Design the wheel by which the user cranks a rotary table's worm shaft.

Datum: the wheel's inner face, against a 25 mm nut on the shaft; z outward. The shaft is 9.97 mm up to z 20, then M10, with a flat 7 mm wide and 1 mm deep centred at z 14.5. An end nut, 16 mm across flats, clamps the wheel through a 20 mm washer. A crank handle with a 10 mm seat and a 12 mm long M5 stud screws in. Just inside the datum is a dial with a 38 mm knurled rim, which fingers must be able to turn. The machine's table lies 38 mm below the shaft's axis.

Cranking takes up to 0.72 N m, and the hand should feel no more than about 30 N. Oily hands and coolant are normal. Volume: 3,000 a year.

The torque and the hand force settle the crank radius: 0.72 N m / 30 N is 24 mm, so the handle's M5 hole sits at 24.5 mm. Its 10 mm seat then reaches 29.5 mm, and with a 2 mm rounded rim the wheel becomes 63 mm across. That clears the machine's table by 6.5 mm.

I turn it from free-cutting steel bar and blacken it. The rim is 15 mm thick, enough for the whole stud. Behind it a 39 mm hub, 7 mm long, holds the rim away from the dial and leaves room for fingertips on the knurl.

The wheel is 22 mm long in all, 2 mm more than the plain shaft, so the end nut clamps the wheel and not the shaft's step. A radial M5 thread at z 14.5, opposite the handle, takes a grub screw that bears on the flat and carries the torque. Its outer 14 mm is opened to 5.5 mm for the key.

The part in CadQuery (millimetres):

```python
"""Handwheel."""

import cadquery as cq

CHAMFER = 0.5
CLEAR = {3: 3.4, 4: 4.5, 5: 5.5, 6: 6.6}
GRUB = 5
HANDWHEEL_D, HANDWHEEL_T, HANDWHEEL_R, RING_HUB_D, RING_HUB_L, CRANK_R = 63, 15, 2, 39, 7, 24.5
HANDLE_M = 5
NUT_M = 10
KEY_WAY_IN = 14
HANDWHEEL_GRUB_Z = RING_HUB_L + HANDWHEEL_T / 2

hub = cq.Workplane("XY").circle(RING_HUB_D / 2).extrude(RING_HUB_L).faces("<Z").edges().chamfer(CHAMFER)
rim = (
    cq.Workplane("XY", origin=(0, 0, RING_HUB_L))
    .circle(HANDWHEEL_D / 2)
    .extrude(HANDWHEEL_T)
    .edges("%CIRCLE")
    .fillet(HANDWHEEL_R)
)

wheel = (
    hub.union(rim)
    .copyWorkplane(cq.Workplane("XY"))
    .circle(NUT_M / 2)
    .moveTo(CRANK_R, 0)
    .circle(HANDLE_M / 2)
    .cutThruAll()
)

grub_hole = cq.Workplane("YZ", origin=(0, 0, HANDWHEEL_GRUB_Z)).circle(GRUB / 2).extrude(-HANDWHEEL_D)
key_way = (
    cq.Workplane("YZ", origin=(KEY_WAY_IN - HANDWHEEL_D / 2, 0, HANDWHEEL_GRUB_Z))
    .circle(CLEAR[GRUB] / 2)
    .extrude(-HANDWHEEL_D)
)

result = wheel.cut(grub_hole).cut(key_way)
```
